Rear half of a toy's handheld remote; it also houses the cells. x from the centreline, y up from the grips' ends, z forward from the joint.

- Front shell: 4.6 mm bosses ending at z = 3.7, at (±46, 17) and (±14, 80), for 2.2 x 6.5 mm screws from behind.
- Three AAA cells lie across at y = 18.3, 29 and 39.7, z = -16.5, with their buttons toward +x, -x and +x in that order.
- Six spring contacts, 4 mm wide, hang from the circuit board (underside z = -6.1) to z = -23.8 at x = ±25.2. Each is pushed outward with 2.6 N, which its solder must not carry.
- Cells go in from behind without catching on the contacts.
- Door: flat, inner face at z = -26.5, two 7.4 mm tongues at x = ±12 on its lower edge, sliding 1.8 mm; one 2.2 mm screw at (0, 48.8).
- A buzzer at (0, 57.5) must be heard.
- Two shoulder keys, 19 x 7 mm, come out through the top edge at (±31.4, 87.2), z = -0.5, tilted 6° with that edge.
- A wire aerial runs up from the circuit board at (-8, 73) and ends at (0, 100), z = -1.5.
- 200,000 a year.

The cells need a deep box and the hands a shallow shell, so I mould both as one ABS part: a shell 11 mm deep with 1.5 mm walls, and a cell box standing out of its back, with walls that taper from 1.8 mm at its floor to 1.3 mm at the rim.

The contacts reach the cells through windows in the box's floor. Behind each stands a pad, 0.05 mm from the contact's back, which takes the 2.6 N in place of the solder. Beside each, a rib with a 45° ramp leads the cell's end past the contact's fold, which begins at x = 23. At the flat ends the rib stands at x = 22.8. At the button ends it misses the 3.7 mm button and stops only the shoulder 1.2 mm behind it; at x = 22.8 it would let the button reach x = 24 and catch on the fold. So the ribs at the three button ends stand 1.2 mm further in, at x = 21.6, ramps included, and the button stops at x = 22.8. A 44.3 mm cell keeps 1.3 mm of play between its two ribs. Small tapered ribs on the floor keep the cells in their rows. A cell put in the wrong way round is charged by the other two and can leak, so a + and a - for each cell, 4 mm long, are sunk 0.3 mm into the floor toward its ends.

The front shell's bosses enter 1 mm deep seats, which line up the halves, and the screws sit in wells from behind. Ledges on the box's lower wall hold the door's tongues. The door's boss is cored from inside, to avoid a thick lump. Three small holes let the buzzer out.

The model, in FreeCAD:

```python
"""Remote back."""

import math
import FreeCAD as App
import Part
from FreeCAD import Vector

DRAFT = 1  # on plastic walls
PILOT, LEAD_IN = 0.8, 0.3  # pilot hole as a share of a tapping screw; chamfer at bores
SHELL_WALL, BACK_Z, SHELL_ROUND = 1.5, -11, 7
SHOULDER_SLOPE, TOP_Y = 6, 89
GRIP_R = 12
OUTLINE = [((14, TOP_Y), 30), ((57, TOP_Y - 43 * math.tan(math.radians(SHOULDER_SLOPE))), 21), ((65.5, 38), 110), ((59, 0), 16), ((35.5, 0), GRIP_R), ((27, 23), 9)]  # corner, radius
MAST = (13, 9.5, 103, -7)  # raised block round the aerial: half widths at foot and top, top y, back z
MAST_COLLAR = (16.5, 1.5, -8.5)  # round its foot: half width, height, back z
CHIN_X, CHIN_Y = 29, 8  # the cell box shows under the arch
KEY_PLAY = 0.25
SHOULDER_KEY = (19, 7)
SHOULDER_KEY_ALONG = 17.5
PANEL_Z = -4.5
SHELL_SCREWS = [(-46, 17), (46, 17), (-14, 80), (14, 80)]
DOOR_SCREW = (0, 48.8)
REMOTE_SCREW, REMOTE_PILOT_DEPTH, REMOTE_BOSS_D, REMOTE_HOLE_D, WELL_D, SPIGOT = (2.2, 6.5), 5.6, 4.6, 2.5, 4.8, 1
SHELL_BOSS_Z = 3.7
DOOR_BOSS_D = 5.4
SIDE_TACT_AXIS = 4
BUZZER = (0, 57.5)
AAA_PITCH = 10.7
AAA_Y = 29
AAA_Z = -16.5
CELL_RIB_X = 19
AAA_ROWS = (AAA_Y - AAA_PITCH, AAA_Y, AAA_Y + AAA_PITCH)
BOX_TOP_Y, BOX_Z, BOX_WALL, DOOR_TONGUES, DOOR_TONGUE_W, DOOR_SLIDE = 47, -26.5, 1.8, (-12, 12), 8, 1.8
TONGUE_PLAY = 0.25
CONTACT_X = 25.2
CONTACT_W = 4
CONTACT_T = 0.2
CELL_GUIDE_X, CELL_GUIDE_T, CELL_GUIDE_RAMP = 22.8, 1.7, 2  # a rib beside each contact leads the cell's end past its fold
BUTTON_H, BUTTON_SIDES = 1.2, (1, -1, 1)  # the rib at a button stands in by its height, since it stops the shoulder; side of each row's button
POLE_MARK_X, POLE_MARK = 14, (4, 0.8, 0.3)  # + and - on the box's floor: length, stroke, depth


def both_sides(half):
    """The whole outline, as (x, y, radius), from its half at +x."""
    return [*half, *[(-x, y, radius) for x, y, radius in reversed(half)]]


def lean(height, angle=DRAFT):
    return height * math.tan(math.radians(angle))


def post(d, z0, z1, angle=DRAFT):
    """A round boss or core pin, d across at z0, drafted toward z1."""
    height = abs(z1 - z0)
    return Part.makeCone(d / 2, d / 2 - lean(height, angle), height, Vector(0, 0, z0), Vector(0, 0, z1 - z0))


def outline_wire(corners, z, inset=0.0):
    """A closed wire at z round anticlockwise corners (x, y, radius), moved in by inset."""
    points = [Vector(x, y, z) for x, y, _ in corners]
    bends = []
    for i, (_, _, radius) in enumerate(corners):
        a = (points[i] - points[i - 1]).normalize()
        b = (points[(i + 1) % len(points)] - points[i]).normalize()
        turn = a.cross(b).z
        corner = points[i] + (b - a) * (inset / turn)
        r = radius - (inset if turn > 0 else -inset) if radius else 0.0
        t = r * abs(turn) / (1 + a.dot(b))
        middle = corner + (b - a).normalize() * (math.hypot(t, r) - r)
        bends.append((corner - a * t, middle, corner + b * t))
    edges = []
    for i, (start, middle, end) in enumerate(bends):
        if corners[i][2]:
            edges.append(Part.Arc(start, middle, end).toShape())
        edges.append(Part.LineSegment(end, bends[(i + 1) % len(bends)][0]).toShape())
    return Part.Wire(edges)


def tapered(corners, z0, z1, angle=DRAFT, inset=0.0):
    """That outline pulled from z0 to z1, with draft on its sides."""
    foot = outline_wire(corners, z0, inset)
    if not angle:
        return Part.Face(foot).extrude(Vector(0, 0, z1 - z0))
    return Part.makeLoft([foot, outline_wire(corners, z1, inset + lean(abs(z1 - z0), angle))], True, True)


def block(x0, x1, y0, y1, z0, z1, radius=0.0, angle=DRAFT):
    """A rib, wall or pocket with that outline at z0, drafted toward z1."""
    return tapered([(x0, y0, radius), (x1, y0, radius), (x1, y1, radius), (x0, y1, radius)], z0, z1, angle)


def pilot_hole(screw_d, z0, z1):
    """For a tapping screw that enters upward at z0."""
    r = round(PILOT * screw_d, 2) / 2
    lead_in = Part.makeCone(r + LEAD_IN, r, LEAD_IN, Vector(0, 0, z0))
    bore = Part.makeCone(r, r - lean(z1 - z0, 0.7), z1 - z0 - LEAD_IN, Vector(0, 0, z0 + LEAD_IN))
    return lead_in.fuse(bore)


def edges_at(shape, z):
    return [edge for edge in shape.Edges if abs(edge.CenterOfMass.z - z) < 0.01]


def shell_hull(inset=0.0):
    """The back half of the remote as a solid, smaller by inset."""
    z = BACK_Z + inset
    pillow = tapered(both_sides([(x, y, radius) for (x, y), radius in reversed(OUTLINE)]), 0, z, inset=inset)
    pillow = pillow.makeFillet(SHELL_ROUND - inset, edges_at(pillow, z))

    foot, top, top_y, back_z = MAST
    mast = tapered(both_sides([(foot + 2.5 - inset, TOP_Y - 10, 0), (top - inset, top_y - inset, 4 - inset)]), 0, back_z + inset)
    mast = mast.makeFillet(2 - inset, [edge for edge in edges_at(mast, back_z + inset) if edge.CenterOfMass.y > TOP_Y - 9])

    half, high, back_z = MAST_COLLAR
    collar = block(inset - half, half - inset, TOP_Y - 12, TOP_Y + high - inset, 0, back_z + inset, 2.5 - inset)
    collar = collar.makeFillet(2 - inset, edges_at(collar, back_z + inset))

    if inset:
        chin = block(inset - CHIN_X, CHIN_X - inset, CHIN_Y + inset, BOX_TOP_Y - inset, 0, z, 3 - inset)
    else:  # the outside of the cell box carries on from the chin
        chin = block(-CHIN_X, CHIN_X, CHIN_Y, BOX_TOP_Y + lean(-BACK_Z), 0, BOX_Z, 3)
    return pillow.multiFuse([mast, collar, chin]).removeSplitter()


def at_shoulder(side):
    """On the top edge, at the board's top: y points out along the shoulder key."""
    corner = App.Placement(Vector(side * OUTLINE[0][0][0], TOP_Y, PANEL_Z), App.Rotation(Vector(0, 0, 1), -side * SHOULDER_SLOPE))
    return corner * App.Placement(Vector(side * SHOULDER_KEY_ALONG, 0, 0), App.Rotation())


def shoulder_notches():
    width, height, depth = SHOULDER_KEY[0] + 2 * KEY_PLAY, SHOULDER_KEY[1] + 2 * KEY_PLAY, 6
    notch = Part.makeBox(width, depth, height, Vector(-width / 2, -depth / 2, SIDE_TACT_AXIS - height / 2))
    notch = notch.makeFillet(2, [edge for edge in notch.Edges if abs(edge.Length - depth) < 0.001])
    return [notch.transformed(at_shoulder(side).toMatrix()) for side in (-1, 1)]


def cell_box(inset):
    """The room in the cell box, inside walls of that thickness."""
    x, y0, y1 = CHIN_X - lean(-BACK_Z), CHIN_Y + lean(-BACK_Z), BOX_TOP_Y
    return block(inset - x, x - inset, y0 + inset, y1 - inset, BACK_Z, BOX_Z, 3 - inset - lean(-BACK_Z), -0.7)


BOX_FOOT_Y = CHIN_Y + lean(-BOX_Z)  # the lower wall's outside at the rim
DOOR_Y = BOX_FOOT_Y + SHELL_WALL + 0.1
CONTACTS = [(side, y) for y in AAA_ROWS for side in (-1, 1)]


def tongue_room(x):
    """Under a ledge of the cell box, and on through its floor."""
    half = DOOR_TONGUE_W / 2 + 0.6
    return block(x - half, x + half, DOOR_Y - 0.6, DOOR_Y + DOOR_SLIDE + 0.4, BACK_Z + SHELL_WALL, BOX_Z - TONGUE_PLAY)


def door_boss_room():
    """Cored from inside the shell, up to the floor of the screw's hole."""
    return post(DOOR_BOSS_D - 2.2, BACK_Z + SHELL_WALL, BOX_Z + REMOTE_PILOT_DEPTH + 1.2).translated(Vector(*DOOR_SCREW, 0))


def floor_pocket(x, y, length, width, depth):
    """A rectangle round x, y, sunk into the cell box's floor."""
    return Part.makeBox(length, width, depth, Vector(x - length / 2, y - width / 2, BACK_Z))


def make_remote_back():
    door_z, end_x, pad_x = BOX_Z - SHELL_WALL, CHIN_X - 1, CONTACT_X + CONTACT_T / 2 + 0.05
    holders = []
    for guide_x in (CELL_GUIDE_X - BUTTON_H, CELL_GUIDE_X):  # at a cell's button end, and at its flat end
        # a pad behind the contact's crest takes its force off the solder; a rib guides the cell
        pad = block(pad_x, end_x, -0.7, 0.7, BACK_Z, AAA_Z - 1.5, angle=0)
        inner = -CONTACT_W / 2 - 0.6
        guide = block(guide_x, end_x, inner - CELL_GUIDE_T, inner, BACK_Z, BOX_Z, angle=DRAFT / 2)
        x, y, z = guide_x - 1, inner - CELL_GUIDE_T - 1, BOX_Z - 1
        leg = CELL_GUIDE_RAMP + 2
        ramp = Part.makePolygon([Vector(x, y, z), Vector(x + leg, y, z), Vector(x, y, z + leg), Vector(x, y, z)])
        guide = guide.cut(Part.Face(ramp).extrude(Vector(0, CELL_GUIDE_T + 2, 0)))
        holders.append(Part.makeCompound([pad, guide]))

    door_screw = Vector(*DOOR_SCREW, 0)
    shell = shell_hull().fuse(post(DOOR_BOSS_D, BACK_Z, BOX_Z).translated(door_screw))
    shell = shell.cut(shell_hull(SHELL_WALL))
    shell = shell.cut(cell_box(BOX_WALL))
    shell = shell.cut(pilot_hole(REMOTE_SCREW[0], BOX_Z, BOX_Z + REMOTE_PILOT_DEPTH).translated(door_screw))
    shell = shell.cut(door_boss_room()).removeSplitter()

    # the lower wall stands on to the door's face, with a ledge over each of the door's tongues
    added = [block(3.2 - CHIN_X, CHIN_X - 3.2, BOX_FOOT_Y, DOOR_Y - 0.3, BOX_Z, door_z, angle=0)]
    removed = []
    for x in DOOR_TONGUES:
        added.append(block(x - DOOR_TONGUE_W / 2, x + DOOR_TONGUE_W / 2, DOOR_Y - 0.5, DOOR_Y + DOOR_SLIDE - 0.2, BOX_Z - TONGUE_PLAY, door_z, angle=0))
        removed.append(tongue_room(x))
    rib = block(-1.6, 1.6, -1.4, 1.4, BACK_Z, BACK_Z - 2.8, angle=14)
    for x in (-CELL_RIB_X, 0, CELL_RIB_X):  # ribs under each cell
        for y in AAA_ROWS:
            added.append(rib.translated(Vector(x, y - AAA_PITCH / 2, 0)))
    for side, y in zip(BUTTON_SIDES, AAA_ROWS):
        right, left = holders[::side]
        added.append(right.translated(Vector(0, y, 0)))
        added.append(left.mirror(Vector(0, 0, 0), Vector(1, 0, 0)).translated(Vector(0, y, 0)))

    # windows for the contacts, and sound holes
    for side, y in CONTACTS:
        removed.append(floor_pocket(side * (pad_x - 2.6), y, 5.2, CONTACT_W + 1, SHELL_WALL))
    for x in (-3, 0, 3):
        removed.append(Part.makeCylinder(0.7, SHELL_WALL, Vector(BUZZER[0] + x, BUZZER[1], BACK_Z)))

    # a bar toward both ends of each cell, crossed to a + at its button
    long, stroke, deep = POLE_MARK
    for side, y in CONTACTS:
        removed.append(floor_pocket(side * POLE_MARK_X, y, long, stroke, deep))
    for side, y in zip(BUTTON_SIDES, AAA_ROWS):
        removed.append(floor_pocket(side * POLE_MARK_X, y, stroke, long, deep))

    for x, y in SHELL_SCREWS:  # wells for the screws, each with a seat for the front shell's boss
        at = Vector(x, y, 0)
        added.append(post(WELL_D + 2 * SHELL_WALL, BACK_Z + 0.7, SHELL_BOSS_Z + SPIGOT).translated(at))
        removed.append(post(WELL_D + 0.3, BACK_Z, SHELL_BOSS_Z - SHELL_WALL).translated(at))
        removed.append(post(REMOTE_BOSS_D + 0.3, SHELL_BOSS_Z + SPIGOT, SHELL_BOSS_Z, 5).translated(at))
        removed.append(post(REMOTE_HOLE_D + 0.05, SHELL_BOSS_Z, 0, DRAFT / 2).translated(at))
    removed += shoulder_notches()

    shell = shell.multiFuse(added).removeSplitter()
    for tool in removed:
        shell = shell.cut(tool)
    return shell.removeSplitter()


result = make_remote_back()
Part.show(result)
```
